Design the top of a fixture table for a robot welding cell. Workpieces are clamped to it with pins that need round 25 mm holes on a 100 mm grid, in plate about 16 mm thick. The top should be about 1 m square. It stands on four legs at the corners of an 800 mm square round its middle. Each leg ends in a flat face 67 mm across with an M10 thread in its centre. Nothing may stand above the surface, and no leg may block a clamping hole. Reckon with 1 kN in the middle, weld spatter, and hands reaching under the edge and into the holes. We need 200 a year.

I take 15.88 mm S235 plate, 1,000 mm square. As a beam over the 800 mm between legs, 1 kN gives 200 N m. Across a row of ten holes that is about 6 MPa, so strength is no concern; sag should be measured on the first table.

Ten rows of ten holes start 50 mm from the middle. The legs then fall between four holes, 70.7 mm from each centre, which leaves 25 mm between leg face and hole. Countersunk M10 screws keep the surface clear.

The outline is laser-cut and the holes are drilled to size, because the pins need round, parallel bores. Each hole is countersunk to 27 mm on top, to lead the pin in, and broken 0.5 mm underneath for the fingers. The outer edges are chamfered 0.5 mm too, as the plate is too large to tumble. It is oiled, not painted: paint would narrow the holes.

The model, in CadQuery:

```python
"""Table top."""

import cadquery as cq

EDGE_BREAK = 0.5  # on the cut edges that a hand meets
CLEAR = {3: 3.4, 4: 4.5, 5: 5.5, 6: 6.6, 8: 9, 10: 11, 12: 13.5, 14: 15.5, 16: 18}

TABLE = 1000
TABLE_T = 15.88
TABLE_CORNER = 3
FIXTURE_D, FIXTURE_SINK, FIXTURE_PITCH, FIXTURE_ROWS = 25, 27, 100, 10
LEG_PITCH = 800
LEG_SCREW = 10
LEG_SINK = 22.6

# A plate too large to be tumbled: its outline is chamfered on both faces.
table = (
    cq.Workplane("XY")
    .box(TABLE, TABLE, TABLE_T, centered=(True, True, False))
    .edges("|Z")
    .fillet(TABLE_CORNER)
    .faces("|Z")
    .edges()
    .chamfer(EDGE_BREAK)
)

# Fixture holes and leg screws, countersunk from the top
table = (
    table.faces(">Z")
    .workplane(origin=(0, 0, TABLE_T))
    .rarray(FIXTURE_PITCH, FIXTURE_PITCH, FIXTURE_ROWS, FIXTURE_ROWS)
    .cskHole(FIXTURE_D, FIXTURE_SINK, 90)
    .faces(">Z")
    .workplane(origin=(0, 0, TABLE_T))
    .rarray(LEG_PITCH, LEG_PITCH, 2, 2)
    .cskHole(CLEAR[LEG_SCREW], LEG_SINK, 90)
)

# Edge break under the fixture holes, the largest circles of the underside
result = (
    table.faces("<Z")
    .edges("%CIRCLE")
    .edges(cq.selectors.RadiusNthSelector(-1))
    .chamfer(EDGE_BREAK)
)
```
